- Two of these swing a 340 kg grinding head up and down at the front of a floor robot.
- Datum: the pivot on the frame. The head hangs on a pin 440 mm forward and 35 mm below it.
- Both pins are 20 mm and run in bronze bushes of 25 mm outside diameter. At each pin the arm works between two lugs 25 mm apart.
- The head must tilt 5° each way about its pin, and no further. A second 20 mm pin on the head, 60 mm behind the first, is there to stop it.
- A 60 × 60 mm cross tube joins the arms, welded to their inner faces, centred 180 mm forward and 22 mm below the pivot.
- Load on each arm: 1.7 kN at the head's pin, 3.8 kN at the pivot.
- Concrete dust, slow movement. 300 a year.

A straight bar with round ends joins the two pins directly. In 20 mm S235 plate it leaves 2.5 mm to each lug for welding scatter and gives each bush at least 20 mm of length. Pivot pressure is 3,800 / (20 × 20) = 9.5 MPa, which bronze takes at this slow swing.

The 45 mm end radius makes the arm 90 mm deep. That holds the whole end of the cross tube with at least 5 mm around it for the weld. Bending beside the tube is 1.7 kN × 230 mm = 390 N m, only 14 MPa, so the weld and the bushes set the size.

The tilt stop is just a larger hole. At 60 mm, 5° moves the stop pin 5.2 mm, so a 30.6 mm hole round the 20 mm pin gives that play.

The outline is plasma cut. Bores are drilled and reamed with both arms welded to the tube, because welding would pull finished bores out of line.

CAD program (CadQuery, mm):

```python
"""Lift arm."""

import math

import cadquery as cq

HEAD_X = -500
PIVOT = (-60, 410)
FLOAT = (HEAD_X, 375)
FLOAT_STOP = 60
ARM = 20
ARM_R = 45
BUSH = 25

nose = (FLOAT[0] - PIVOT[0], FLOAT[1] - PIVOT[1])

result = (
    cq.Workplane("XY")
    .pushPoints([(nose[0] / 2, nose[1] / 2)])
    .slot2D(math.hypot(*nose) + 2 * ARM_R, 2 * ARM_R, math.degrees(math.atan(nose[1] / nose[0])))
    .pushPoints([(0, 0), nose])
    .circle(BUSH / 2)
    .pushPoints([(nose[0] + FLOAT_STOP, nose[1])])
    .circle(30.6 / 2)  # the stop pin's play is the head's float
    .extrude(ARM)
)
```
